Last spur gear of a robot vacuum's drive, on the upright shaft that powers the wheels. Heights are from the thrust face of the gearbox cover above it, downward negative.

- Driven by a nylon pinion: 10 teeth, module 0.5, 20°, profile shift +0.3, from -3.95 to +0.3. The axes are 10.5 mm apart.
- Must turn 3.2 times slower than the pinion, at 102 rpm.
- Fixed on a 2 mm plain steel shaft; torque up to 22 mN m.
- On the pinion's axis a wheel 16.7 mm across turns from -6.15 to -3.95.
- Below, a fixed C-shaped wall round the shaft, radius 3.3 to 4.5 mm, ends at -3.25. The gear rests on it when the robot is lifted.
- The neck of the wheel carrier ends at -6.8, round the same shaft.
- Greased, indoors; 200,000 a year.

3.2 times slower than 10 teeth means 32, and 0.5 x 42 / 2 gives the 10.5 mm between centres. The pinion's shift of +0.3 is balanced by -0.3 here. I mould the gear in acetal, to run against the nylon pinion.

The teeth are 2.8 mm wide and lie wholly within the pinion's length. At 22 mN m they carry 22 / 8 = 2.75 N. The negative shift leaves them 0.78 mm thick at the root, a form factor near 0.2, so that this bends them at about 2.75 / (2.8 x 0.5 x 0.2) = 10 MPa. Greased acetal stands twice that for long.

A grip of 2.8 mm on the shaft would be short, so a hub reaches down inside the C-shaped wall and makes the 1.94 mm press bore 6.35 mm long. The neighbouring wheel limits the hub: 10.5 - 8.35 leaves a radius of 2.15 mm. At 3.6 mm across its end the hub clears the wheel by 0.3 mm.

The shaft is plain, so friction alone holds the gear. 22 mN m is 22 N at the shaft's surface, which takes 3 MPa of pressure over 36 mm² at a friction of 0.2. The 0.06 mm of interference presses with some 25 MPa when new, and with about 8 once the acetal has crept.

Gaps of 0.2 to 0.25 mm to cover, wall and neck let the gear turn freely and still catch the carrier's weight.

CAD program (build123d, mm):

```python
"""Main gear. Heights run up from the floor under the robot; the cover's thrust face is at 32.45."""

from functools import cache
from math import acos, cos, degrees, pi, radians, sin, tan
from build123d import *

DRAFT = 1.0
BORE_DRAFT = 0.6
PRESS_BORE = 1.94
MODULE, PRESSURE, SHIFT, BACKLASH = 0.5, radians(20), 0.3, 0.05
WHEEL = 32
MAIN_Z = 29.4
MAIN_TOP = MAIN_Z + 2.8
NECK_Z = 25.6
UP = (Align.CENTER, Align.CENTER, Align.MIN)
CUT = Mode.SUBTRACT


def polar(r, angle, centre=(0, 0)):
    return centre[0] + r * cos(radians(angle)), centre[1] + r * sin(radians(angle))


def profile(*points, plane=Plane.XZ):
    """A closed outline through (radius, height) points."""
    with BuildSketch(plane) as sketch:
        with BuildLine():
            Polyline(*points, close=True)
        make_face()
    return sketch.sketch


def turned(*points, arc=360):
    with BuildPart() as body:
        revolve(profile(*points), axis=Axis.Z, revolution_arc=arc)
    return body.part


def post(d, root_z, tip_z, angle=DRAFT, mode=Mode.ADD):
    """A boss or a cored hole, d across at its tip."""
    height = abs(tip_z - root_z)
    with Locations(Plane((0, 0, root_z), z_dir=(0, 0, tip_z - root_z))):
        Cone(d / 2 + height * tan(radians(angle)), d / 2, height, align=UP, mode=mode)


def half_tooth(count, shift, r):
    """Half the angle of an involute tooth at radius r."""
    slope = acos(min(MODULE * count / 2 * cos(PRESSURE) / r, 1))
    return (pi / 2 + 2 * shift * tan(PRESSURE) - BACKLASH / MODULE) / count + tan(PRESSURE) - PRESSURE - tan(slope) + slope


def tip_r(count, shift):
    """Full-depth teeth: a 10 to 32 stage has a contact ratio of 1.4, and 1.1 with all its play taken up."""
    return MODULE * (count / 2 + shift + (0.95 if shift > 0 else 1))


@cache
def teeth(count, shift=0):
    """A spur gear's outline, with a tooth on +x."""
    root, tip = MODULE * (count / 2 - 1.25 + shift), tip_r(count, shift)
    start = max(root, MODULE * count / 2 * cos(PRESSURE))
    at = lambda r, k, side: polar(r, 360 * k / count + side * degrees(half_tooth(count, shift, r)))
    with BuildSketch() as sketch:
        with BuildLine():
            for k in range(count):
                for side in (-1, 1):
                    ThreePointArc(at(start, k, side), at((start + tip) / 2, k, side), at(tip, k, side))
                    if root < start:
                        Line(at(root, k, side), at(start, k, side))
                Line(at(tip, k, -1), at(tip, k, 1))
                Line(at(root, k, 1), at(root, k + 1, -1))
        make_face()
    return sketch.sketch


def spur(count, shift, z0, z1):
    extrude(Pos(0, 0, z0) * teeth(count, shift), amount=z1 - z0, dir=(0, 0, 1))


def bore(d, z0, z1):
    """A shaft hole with a lead-in at both ends."""
    add(turned((0, z0), (d / 2 + 0.2, z0), (d / 2, z0 + 0.3), (d / 2, z1 - 0.3), (d / 2 + 0.2, z1), (0, z1)), mode=CUT)


with BuildPart() as gear:
    spur(WHEEL, -SHIFT, MAIN_Z, MAIN_TOP)
    post(3.6, MAIN_Z, NECK_Z + 0.25, BORE_DRAFT)
    bore(PRESS_BORE, NECK_Z + 0.25, MAIN_TOP)

result = gear.part
```
